The side wall of a rover's body is 1.5 mm steel, too thin to carry a wheel by itself. A reinforcement is wanted for its inner face round each of the four axles.

1. Datum: the axle's centre; "out" is toward the nearer end of the body.
2. It matches the wall's holes: 38 at the centre, four 6 mm on a 50 circle at 45°, and two 4 mm at ±10, 21.5 up.
3. A motor mount 50 mm square, centred on the axle, is clamped against it.
4. The wheel puts a moment of 28 N m and a torque of up to 10.6 N m into the joint.
5. Room: the floor's bend begins 27.5 below. The end panel's inner face is 43 out at axle height, and slopes in at 45° to 27 out at 26 below and to 22 out at 40 above.
6. It joins the wall permanently, and is coated with it.
7. 800 a year; left and right should not be mixed up.

A flat 3 mm S235 plate brings the wall to 4.5 mm where the wheel's moment enters, and it welds readily to the steel body. It is laser-cut, holes included, and needs no bending.

The plate reaches 26 mm below the axle and 26 mm out, just past the motor mount's 25 mm. It goes 45 mm inboard and 40 mm up. That leaves strips of 20 and 15 mm beside the mount, where spot welds don't disturb the clamped face.

The upper outer corner is cut back by 14 mm. Left square, it would stand 26 out at 40 up, where the sloping end panel leaves only 22. All corners have 3 mm radii.

All holes are symmetrical about the axle's vertical line. The same plate, turned over, therefore serves the opposite hand, and one part number covers all four places. But the holes also line up when it is the wrong way over. Its 45 mm side then points out, where the end panel leaves 43 at most, and the panel no longer goes in. The welding jig therefore needs a stop 27 mm out from the axle, which only the 26 mm side clears.

The model, in CadQuery:

```python
"""Motor plate."""

import math
import cadquery as cq

PLATE_T, PLATE_OUT, PLATE_IN, PLATE_DOWN, PLATE_UP, PLATE_CUT = 3, 26, 45, 26, 40, 14  # motor plate round the axle
LID_HOLE = 4  # for M3 screws: takes up 0.5 of the welded body's scatter
HOUSING_PCD, WALL_HOLE_D, WALL_SCREW_HOLE = 50, 38, 6
KEEPER_HOLES = [(-10, 21.5), (10, 21.5)]


def on_circle(diameter, count, start=0):
    turns = [math.radians(start + k * 360 / count) for k in range(count)]
    return [(diameter / 2 * math.cos(a), diameter / 2 * math.sin(a)) for a in turns]


HOUSING_HOLES = on_circle(HOUSING_PCD, 4, 45)
WALL_HOLES = [(0, 0, WALL_HOLE_D), *[(*at, WALL_SCREW_HOLE) for at in HOUSING_HOLES], *[(*at, LID_HOLE) for at in KEEPER_HOLES]]  # from the axle, diameter

plate = (
    cq.Workplane("XY")
    .polyline([
        (-PLATE_IN, -PLATE_DOWN),
        (PLATE_OUT, -PLATE_DOWN),
        (PLATE_OUT, PLATE_UP - PLATE_CUT),
        (PLATE_OUT - PLATE_CUT, PLATE_UP),
        (-PLATE_IN, PLATE_UP),
    ])
    .close()
    .extrude(PLATE_T)
    .edges("|Z")
    .fillet(PLATE_T)
)
for x, y, d in WALL_HOLES:
    plate = plate.faces(">Z").workplane(origin=(0, 0, 0)).moveTo(x, y).hole(d)

result = plate
```
